A mobile robot carries its battery flat on a 2 mm aluminium deck. One holder at each end keeps it there; both ends use the same design, so ten are needed a year.

- Battery: 50 mm wide, 150 mm long, 52 mm high, 0.72 kg, with edges rounded to 3 mm. Its leads leave the top, 30 mm from one end.
- It must stay put when the robot brakes, runs into its end stops or is carried on its side. Allow 25 N in any direction.
- Room on the deck: 7 mm beyond each end of the battery, to the deck's edge at one end and to a circuit board at the other, and 16 mm beside it. Past the deck's edge the way is free.
- The deck can be drilled, and is reached from below.
- The battery comes out for service with ordinary hand tools.
- Damp air, no rain.

The holder has to stop the battery endways, sideways and upward, in only 7 mm beyond its end. A cap that wraps the end does all three in one piece. Sintered PA12 needs no tool at ten a year and gives a little when the battery is pushed in.

Walls and roof are 2.5 mm thick and reach 16 mm over the battery, well short of the leads at 30 mm. There is 0.2 mm of play at the sides and at the end. The cap is open below, so the battery rests on the deck and the nylon carries none of its weight. The end wall has a 34 × 42 mm window.

There is no room for feet beyond the end, so they stand at the sides: 3 mm thick, reaching 11 mm out from the battery. One M3 bolt in each, 32 mm from the middle, clamps the cap to the deck. Nothing else fixes the cap, and with solid feet it would lie loose on the deck, so each foot has a 3.4 mm hole right through for its bolt, 8 mm in from the battery's end. There the bolt's 5.5 mm head clears the cap's wall by 1.5 mm. Undoing the cap at the deck's edge frees the battery, which then slides 16 mm out over the edge to leave the other cap. At the other end the circuit board is in the way.

The part in CadQuery (millimetres):

```python
"""Battery clip."""

import cadquery as cq

BATTERY_SIZE = (50, 150, 52)

half, h = BATTERY_SIZE[0] / 2, BATTERY_SIZE[2]


def slab(xs, ys, zs):
    """A block between two x, two y and two z."""
    size = xs[1] - xs[0], ys[1] - ys[0], zs[1] - zs[0]
    return cq.Workplane("XY", origin=(xs[0], ys[0], zs[0])).box(*size, centered=False)


bolts = (
    cq.Workplane("XY")
    .pushPoints([(x, -8) for x in (-half - 7, half + 7)])
    .circle(3.4 / 2)
    .extrude(3)
)  # M3 bolts through the feet

clip = (
    slab((-half - 2.7, half + 2.7), (-16, 2.7), (0, h + 2.5))
    .edges("|Z")
    .fillet(2)
    .union(slab((-half - 11, half + 11), (-14, -2), (0, 3)).edges("|Z").fillet(3))
    .cut(slab((-half - 0.2, half + 0.2), (-16, 0.2), (0, h)))
    .cut(slab((8 - half, half - 8), (0, 3), (0, h - 10)))
    .cut(bolts)
)

result = clip
```
